Twenty a year are needed of an arm that lifts and lowers one corner of a robot's soft mouth. It sits on a servo horn 22 mm across, with an 8 mm boss and eight M2 threads on a 16 mm circle, is held by four of them, and swings from 13° below level to 32° above. The lip's eyelet turns on a small sleeve held by an M2 screw; the sleeve's seat must lie 28 mm from the axis and 39.25 mm in front of the horn's face, and the lip pulls about 2 mm beyond it. If a visitor holds the lip's pin, the servo stalls at 2.5 N m.

At stall the pin sees 2.5 / 0.028 = 89 N, more than 39 mm in front of the horn. That bends the post and twists the arm, so both decide the shape.

- **Print:** solid PETG, lying on its side. The layers then run along arm and post alike; printed flat, the post would be loaded across its layers.
- **Post:** it narrows from an oval foot, 12.2 x 10.2 mm, to 10 mm at the tip. The foot sees about 24 MPa in bending.
- **Arm:** 8.5 mm thick. The post twists it with 89 × 37 = 3300 N mm, or about 15 MPa of shear. At the 3.5 mm left under the horn's screws it would see over 70 MPa.
- **Hub:** behind the axis it is cut down to that 3.5 mm, pockets in the arm let the other two M2 heads down as far, and an 8.4 mm bore clears the boss.
- **Tip:** a melted-in M2 insert takes the sleeve's screw.

The model, in build123d:

```python
"""Corner crank."""

import math
from types import SimpleNamespace
from build123d import *

Z = Vector(0, 0, 1)
CUT = Mode.SUBTRACT
SLIP = 0.2  # play a side where a print takes another piece
LEAD = 0.3  # lead-in chamfer
CLEAR = {2: 2.4, 2.5: 2.9, 3: 3.4, 4: 4.5}  # screw holes in prints and folded sheet
HEAD_D = {2: 3.8, 2.5: 4.5, 3: 5.5, 4: 7}
INSERT_L = {2: 4, 2.5: 4, 3: 4, 4: 6}  # heat-set, drawn as melted into their catalogue hole of d + 1; the knurl is about 0.5 larger
MX28 = SimpleNamespace(width=35.6, nose=12, tail=38.6, depth=35.5, core=24, core_tail=32.6, seat=14.75, flange=4, corner=6, tail_corner=6,
                       row=15, rows=(3.5, -13, -29.5), end=(8.5, -35.8), case_screw=2.5, horn_screw=2, horn=22, face=20.5, circle=16, boss=8, socket=-15)
CORNER_Y = -34.25
CORNER_R = 28
CRANK_T, CRANK_TIP, CRANK_POST = 3.5, 5.2, 10
CORNER_RIB = 5
CRANK_LEAN = 2
LIP_Y = -94


def level(z):
    return Plane.XY.offset(z)


def polar(radius, degrees):
    return radius * math.cos(math.radians(degrees)), radius * math.sin(math.radians(degrees))


def block(xs, ys, zs, mode=Mode.ADD):
    low, high = zip(*map(sorted, (xs, ys, zs)))
    add(Solid.make_box(*(b - a for a, b in zip(low, high)), Plane(low)), mode=mode)


def boss(d, start, way, length, mode=Mode.ADD):
    add(Solid.make_cylinder(d / 2, length, Plane(start, z_dir=way)), mode=mode)


def bore(d, mouth, way, depth, lead=0.0):
    """A hole from its mouth along way, with a lead-in chamfer."""
    boss(d, mouth, way, depth, CUT)
    if lead:
        add(Solid.make_cone(d / 2 + lead, d / 2, lead, Plane(mouth, z_dir=way)), mode=CUT)


def insert_hole(size, mouth, way, spare=2):
    bore(size + 1, mouth, way, INSERT_L[size] + spare)


def horn_holes(servo, angles):
    return [polar(servo.circle / 2, angle) for angle in angles]


DIAGONALS = (45, 135, 225, 315)


def crank(radius, height, rib):
    """Sits on an MX-28 horn (boss 8), held by four M2 screws on 16, and carries a post."""
    with BuildPart() as part:
        with BuildSketch():
            hub, tip = MX28.horn / 2, CRANK_TIP
            flank = math.degrees(math.acos((hub - tip) / radius))
            (a, b), (c, d) = polar(hub, flank), polar(tip, flank)
            with BuildLine():
                ThreePointArc((a, b), (-hub, 0), (a, -b))
                Line((a, -b), (radius + c, -d))
                ThreePointArc((radius + c, -d), (radius + tip, 0), (radius + c, d))
                Line((radius + c, d), (a, b))
            make_face()
        extrude(amount=CRANK_T + rib)
        block((-hub, 1.5), (-hub, hub), (CRANK_T, height), CUT)
        with BuildSketch(level(CRANK_T + rib)):
            with Locations((radius - CRANK_LEAN / 2, 0)):
                Ellipse(tip + CRANK_LEAN / 2 - 0.1, tip - 0.1)
        with BuildSketch(level(height)):
            with Locations((radius, 0)):
                Circle(CRANK_POST / 2)
        loft()
        bore(MX28.boss + 2 * SLIP, (0, 0, 0), Z, CRANK_T + rib, LEAD)
        for x, y in horn_holes(MX28, DIAGONALS):
            bore(CLEAR[2], (x, y, 0), Z, CRANK_T)
            bore(HEAD_D[2] + 0.6, (x, y, CRANK_T), Z, height)
    return part.part


CORNER_POST_H = CORNER_Y - MX28.face - LIP_Y

with BuildPart() as part:
    add(crank(CORNER_R, CORNER_POST_H, CORNER_RIB))
    insert_hole(2, (CORNER_R, 0, CORNER_POST_H), -Z)

result = part.part
```
